Pad the lower band of a thigh shell so that the wearer's leg never meets hard plastic. One part should serve left and right legs; that makes ten a year.

The band is 141 mm across inside and the thigh 131 mm. Measured from the front, the band reaches 125° to each side. Heights are from the middle of the shell's mounting boss: the band's lower edge is at −35 mm in front, falls to −47 mm at 100° and rises to −43 mm at its ends. On the leg's outer side a tab of the shell, which holds the strap's loop, runs on to 142°, between −37 and +15 mm. Above, a window begins at +10 mm and reaches 84° to each side, and the pad must not show in it.

At the hip's stop the thigh presses on the shell with up to 203 N. Expect sweat.

The gap between thigh and shell is (141 − 131)/2 = 5 mm, so 5 mm foam fills it without squeezing the leg. If this band alone took the 203 N, the pressure would be about 203/(131 × 50) = 0.03 MPa. The foam is closed-cell EVA of about 50 kg/m³, which takes up no sweat. Squeezed by a quarter, the air in its cells alone pushes back with 0.1 × 0.25/0.75 = 0.033 MPa, so it gives by less than that.

The hard lower edge is what would hurt, so the foam follows its curve and stands 5 mm below it all round. At the top it ends 1 mm short of the window. Ends at 123°, just inside the band's own, would leave the strap's tab bare: 19° or 23 mm of hard plastic, which the strap pulls toward the leg. So one end has a lug from 125° to 146.5°, 25.5 mm long and 68 mm high, from −48 to +20 mm, which covers the tab and stands at least 5 mm past its edges and the band's lower one. The window ends at 84°, so the lug can't show in it. At the other end 2° or 2.5 mm of the band would be bare, with its upright edge, so the foam runs on to 129.5° and stands 5 mm past it.

It is cut flat on the laser as a strip about 330 mm long at mid-thickness, 49 mm high in front, 61 mm at the sides and 68 mm at the lug, then wrapped into the band and glued. The same blank fits both legs, if it is turned over for the left one; the foam's two faces are alike.

The model, in build123d, shows it wrapped for the right leg:

```python
"""Lower thigh liner, as it sits in the right leg's shell; the left is its mirror image.
The front is toward +X, the leg's outer side toward -Y, and z = 0 lies 343 mm above the middle of the shell's boss.
"""

import math
from build123d import *

SHELL_T = 2.5
LINER_T = 5
LINER_LIP = 5
LINER_PAST = 4.5  # degrees past the shell's upright edges: 5 mm on the foam's inner face
THIGH_LOWER_R = 73
THIGH_WINDOW = (-333, -279)
STRAP_TAB = (-142, -328)  # the end, in degrees from the front, and the top of the tab for the strap's loop
THIGH_EDGES = [(0, -378, -229), (25, -379, -224), (50, -382, -212), (75, -387, -198), (100, -390, -190), (125, -386, -198)]
Z = Vector(0, 0, 1)


def polar(radius, degrees):
    return radius * math.cos(math.radians(degrees)), radius * math.sin(math.radians(degrees))


def ring_strip(radius, thickness, start, degrees):
    """A strip that lies on a cylinder of that radius, anticlockwise from the angle start."""
    return polar(radius + thickness, start), start + 90, thickness, [(radius, degrees)]


LOWER_LINER_STRIP = ring_strip(THIGH_LOWER_R - SHELL_T - LINER_T, LINER_T, -130, 260)  # it is trimmed to the band's ends


def prism(face, z0, z1, plane=Plane.XY, mode=Mode.ADD):
    """Extrudes a sketch between two heights above a plane."""
    extrude(plane.offset(z0).location * face, z1 - z0, plane.z_dir, mode=mode)


def strip_edges(strip, offset=0):
    """The lines and arcs of a bent strip's face, or of a layer beside it."""
    start, heading, thickness, moves = strip
    point, along, edges = Vector(start), Vector(polar(1, heading)), []
    for move in moves:
        left = Z.cross(along)
        if isinstance(move, tuple):
            radius, degrees = move
            centre = point + left * math.copysign(radius + abs(thickness) * (degrees * thickness > 0), degrees)
            edges.append(Edge.make_three_point_arc(*[centre + (point + left * offset - centre).rotate(Axis.Z, degrees * k) for k in (0, 0.5, 1)]))
            point, along = centre + (point - centre).rotate(Axis.Z, degrees), along.rotate(Axis.Z, degrees)
        else:
            edges.append(Edge.make_line(point + left * offset, point + left * offset + along * move))
            point += along * move
    return edges


def bent(strip, width, middle=0):
    """Extrudes a bent strip to its width, which lies evenly about the height middle."""
    near, far = strip_edges(strip), strip_edges(strip, strip[2])
    ends = [Edge.make_line(near[0] @ 0, far[0] @ 0), Edge.make_line(near[-1] @ 1, far[-1] @ 1)]
    prism(Face(Wire(near + far + ends)), middle - width / 2, middle + width / 2)


def wrap(radius, rows):
    """A band round Z that trims a cuff: rows are (degrees, bottom, top), and its edges are square to the cylinder."""
    return Solid.make_loft([Wire.make_polygon([(*polar(radius + dr, a), z) for dr, z in ((-18, low), (12, low), (12, high), (-18, high))]) for a, low, high in rows])


def both_sides(rows):
    return [(-a, *rest) for a, *rest in reversed(rows[1:])] + list(rows)


strip = LOWER_LINER_STRIP
rows = [(a, bottom - LINER_LIP, THIGH_WINDOW[0] - 1) for a, bottom, _ in THIGH_EDGES]
end, low, high = rows[-1]
lug_end, lug_high = STRAP_TAB[0] - LINER_PAST, STRAP_TAB[1] + LINER_LIP

with BuildPart() as foam:
    bent(strip, 1000)
    add(wrap(strip[3][0][0], both_sides(rows)), mode=Mode.INTERSECT)
    # The lug over the strap's tab, and the other end's way past the band
    for start, degrees, top in ((lug_end, -end - lug_end, lug_high), (end, LINER_PAST, high)):
        bent(ring_strip(strip[3][0][0], LINER_T, start, degrees), top - low, (low + top) / 2)

result = foam.part
```
